Inside a toy gearmotor 22 mm wide, the drive has to turn through a right angle and leave on either side. This gear does that. Its partner is an equal acetal mitre gear with 14 teeth of module 1 and 20° pressure angle, and the datum is the apex that the two share. The housing walls lie from 9.5 to 11 mm on both sides of it, each with a 9 mm bearing hole. A cross axle, 6.8 mm over arms 1.9 mm thick, is pushed in by hand from either side. Free speed is 292 rpm and stall torque 0.12 N m, with grease. The yearly quantity is 40,000.

Since the partner is acetal, this gear is nylon, PA6; the unlike pair wears less than two of a kind. Moulding makes teeth, hub and hole in one piece.

The hub is 22 mm long and ends flush with the housing on both sides. Its journals of nearly 8.8 mm leave about 0.2 mm play. The mitre teeth push the gear away from the apex, so a 15.2 mm disc behind them bears on the wall. Its face is 0.05 mm from the wall when the teeth are in mesh, and the other 0.3 mm of end play lies at the far shoulder. The mesh therefore stays deep under load.

At stall the teeth carry 0.12 / 0.0064 = 19 N, or roughly 20 MPa at the root, which PA6 stands. The cross hole runs right through and widens toward both ends. Crush ribs in the middle, 1.4 mm long, grip the axle.

CAD program (CadQuery, mm):

```python
"""Output gear. Mitre gear on a hub that runs across the module and takes a cross axle from either side."""

from math import acos, atan, cos, pi, radians, sin, sqrt, tan
import cadquery as cq

BOTH = (-1, 1)  # the two flanks of a tooth
GRID = 10
DRAFT, FINE_DRAFT = 1, 0.6
CROSS_LAND = 2.2
GRIP = 0.1
SLIP = 0.1
CROSS_RIB_W, CROSS_RIB_L = 0.7, 1.4  # a gear or wheel slides along its axle with about 30 N
LEAD_IN = 0.4
AXLE_D, AXLE_ARM = 6.8, 1.9
SPUR_BACKLASH = 0.2
MODULE_W = 22
MODULE_WALL = 1.5
THRUST_GAP, MITRE_PLAY = 0.05, 0.3  # each mitre gear is in mesh this far from the face that takes its thrust; its end play lies on the other side
BEVEL_MODULE, BEVEL_TEETH, BEVEL_HEEL, BEVEL_TOE, BEVEL_D = 1, 14, 8, 5.2, 15.2  # heel and toe from the apex
BEVEL_ADDENDUM = 0.95
BEVEL_DEDENDUM = 1.2
OUTPUT_D, OUTPUT_WAIST = 8.8, 9.8


def lean(height, angle=DRAFT):
    """What a drafted wall gives up over this height."""
    return height * tan(radians(angle))


def post(d, foot, tip, draft=DRAFT):
    """A drafted post along z that is d across at its tip."""
    height = abs(tip - foot)
    cone = cq.Solid.makeCone(
        d / 2 + lean(height, draft), d / 2, height, cq.Vector(0, 0, foot), cq.Vector(0, 0, tip - foot)
    )
    return cq.Workplane(obj=cone)


def pin(d, start, end):
    return cq.Workplane("XY", origin=(0, 0, start)).circle(d / 2).extrude(end - start)


def cross(plane, more=0.0):
    """The section of the kit's axle, larger by this much."""
    w, r = (AXLE_ARM + more) / 2, (AXLE_D + more) / 2
    s = sqrt(r**2 - w**2)  # where an arm's side meets its round tip
    return (
        plane.moveTo(s, -w)
        .threePointArc((r, 0), (s, w))
        .lineTo(w, w)
        .lineTo(w, s)
        .threePointArc((0, r), (-w, s))
        .lineTo(-w, w)
        .lineTo(-s, w)
        .threePointArc((-r, 0), (-s, -w))
        .lineTo(-w, -w)
        .lineTo(-w, -s)
        .threePointArc((0, -r), (w, -s))
        .lineTo(w, -w)
        .close()
    )


def cross_hole():
    """It opens out toward both ends; about z = 0 a crush rib grips the tip of each of the axle's arms."""
    land = cross(cq.Workplane("XY"), SLIP).extrude(CROSS_LAND)
    mouth = cross(cq.Workplane("XY", origin=(0, 0, CROSS_LAND)), SLIP).workplane(offset=GRID + 1)
    mouth = cross(mouth, SLIP + 2 * lean(GRID + 1, FINE_DRAFT)).loft(ruled=True)
    ribs = (
        cq.Workplane("XY")
        .polarArray(AXLE_D / 2, 0, 360, 4)
        .rect(1, CROSS_RIB_W)
        .extrude(CROSS_RIB_L / 2)
        .cut(pin(AXLE_D - GRIP, 0, CROSS_RIB_L / 2))
    )
    return land.union(mouth).cut(ribs).mirror("XY", union=True)


def involute(angle):
    return tan(angle) - angle


def polar(r, angle):
    return r * cos(angle), r * sin(angle)


def half_tooth(r, pitch_r, thick, pressure):
    """Half the angle that an involute tooth takes up at radius r; radial inside the base circle."""
    base_r = pitch_r * cos(radians(pressure))
    return thick / (2 * pitch_r) + involute(radians(pressure)) - involute(acos(min(1, base_r / r)))


def toothed(plane, teeth, root, flank):
    """A wheel's outline, one tooth on +x. flank: (radius, half angle) at its foot, middle and tip."""
    pitch = 2 * pi / teeth
    foot = flank[0][1]
    outline = plane.moveTo(*polar(root, -foot))
    for i in range(teeth):
        mid = i * pitch
        rise, fall = ([polar(r, mid + way * a) for r, a in flank] for way in BOTH)
        outline = (
            outline.lineTo(*rise[0])
            .threePointArc(rise[1], rise[2])
            .lineTo(*fall[2])
            .threePointArc(fall[1], fall[0])
            .lineTo(*polar(root, mid + foot))
            .threePointArc(polar(root, mid + pitch / 2), polar(root, mid + pitch - foot))
        )
    return outline.close()


def bevel_teeth():
    """Straight mitre teeth of 20 degrees, pointing up to their apex at the origin."""
    cone = BEVEL_MODULE * BEVEL_TEETH / sqrt(2)  # cone distance, and the pitch radius on the back cone
    thick = (pi * BEVEL_MODULE - SPUR_BACKLASH) / 2
    base = cone * (cos(radians(20)) - 1) / BEVEL_MODULE  # where the involute starts, in modules from the pitch cone
    sections = []
    for depth in (BEVEL_HEEL, BEVEL_TOE):
        radius = lambda h: depth * tan(pi / 4 + atan(h * BEVEL_MODULE / cone))
        flank = [(radius(h), sqrt(2) * half_tooth(cone + h * BEVEL_MODULE, cone, thick, 20)) for h in (base, 0, BEVEL_ADDENDUM)]
        plane = cq.Workplane("XY", origin=(0, 0, -depth))
        sections.append(toothed(plane, BEVEL_TEETH, radius(-BEVEL_DEDENDUM), flank).val())
    teeth = cq.Workplane(obj=cq.Solid.makeLoft(sections, True))
    return teeth.intersect(pin(BEVEL_D, -BEVEL_HEEL - 1, 0))


side, wall = MODULE_W / 2, MODULE_W / 2 - MODULE_WALL
back, front = THRUST_GAP - wall, wall - MITRE_PLAY

gear = bevel_teeth().rotate((0, 0, 0), (0, 0, 1), 180 / BEVEL_TEETH)
gear = gear.union(pin(BEVEL_D, -BEVEL_HEEL, back).faces("<Z").edges().chamfer(LEAD_IN))
gear = gear.union(post(OUTPUT_WAIST - 0.1, -BEVEL_HEEL, front))
for shoulder, end in ((back, -side), (front, side)):
    gear = gear.union(post(OUTPUT_D - 2 * lean(MODULE_WALL), shoulder, end))

result = gear.cut(cross_hole())
```
